Two of these legs form one half of an ironing board's crossed stand. Count from the crossing pivot, a 6 mm pin, with the leg 24 mm from the board's centre line. A 7.94 mm axle passes through 381 mm above the pivot, and a 9.5 mm cross tie 330 mm below it. The foot touches down 672 mm below, measured along the leg's upper line, and 146 mm from the centre line; a soft cap takes up the last 5 mm. The neighbouring leg's centre is 21 mm further out at the pivot and is 19 mm thick, so this one has to stay straight and slim there. At the lowest height a foot carries 66 N, which bends the leg by 34 N·m at the pivot. The stand is carried by hand, so mass matters. Indoors, some steam. 400,000 a year.

Bending at the pivot sizes the section. A 19.05 mm tube with a 0.8 mm wall has about 197 mm³ there, counting the pin's hole, so 34 N·m makes about 170 MPa. In S355 that leaves a factor of two, and next to the neighbouring leg there is still 1.95 mm for a washer.

All three holes run crosswise, through the sides of the tube, where vertical bending stresses it least. They are 6.5 mm for the pin, 8.5 mm for the axle and 9.7 mm for the tie, which passes through both walls and is welded at the outer one.

The leg stays straight to below the tie, then turns out 24 degrees to reach the foot. One bend of 76 mm radius, four diameters, suits a thin wall, and it starts more than 50 mm from the tie's centre. The tube runs 12 mm past the axle. Powder coat follows welding.

CAD program (CadQuery, mm):

```python
"""Inner leg."""

from math import cos, radians, sin, tan
import cadquery as cq

leg_d, foot_x = 19.05, 146
leg_wall = 0.8
leg_bend_r = 76
leg_stub = 12
outer_upper, outer_lower, inner_lower = 408, 720, 672  # pivot to hinge, and pivot to the feet; the longer pair reaches under the nose
inner_x = 24
inner_splay = 24
cap_floor = 5
inner_tie_at = 330
axle_hole = 8.5
cross_hole = 9.7
rivet_hole = 6.5
inner_upper = outer_upper * inner_lower / outer_lower  # the pivot divides both pairs alike, so the top stays level

inner_leg = (inner_x, inner_splay, inner_upper, inner_lower)


def leg_path(x, splay, upper, lower):
    """From the top end through the pivot, at the origin, to the foot."""
    way_x, way_y = sin(radians(splay)), cos(radians(splay))
    knee = lower - (foot_x - x) / tan(radians(splay))
    setback = leg_bend_r * tan(radians(splay) / 2)  # from the knee to each end of the bend
    return (
        cq.Workplane("XY")
        .moveTo(0, -upper - leg_stub)
        .lineTo(0, knee - setback)
        .tangentArcPoint((setback * way_x, knee + setback * way_y), relative=False)
        .lineTo(foot_x - x - way_x * cap_floor, lower - way_y * cap_floor)
    )


def make_leg(x, splay, upper, lower, top_hole, tie_at):
    tube = (
        cq.Workplane("XZ", origin=(0, -upper - leg_stub, 0))
        .circle(leg_d / 2)
        .circle(leg_d / 2 - leg_wall)
        .sweep(leg_path(x, splay, upper, lower))
    )
    holes = (
        cq.Workplane("YZ")
        .circle(rivet_hole / 2)
        .moveTo(-upper, 0)
        .circle(top_hole / 2)
        .moveTo(tie_at, 0)
        .circle(cross_hole / 2)
        .extrude(leg_d, both=True)
    )
    return tube.cut(holes)


result = make_leg(*inner_leg, axle_hole, inner_tie_at)
```
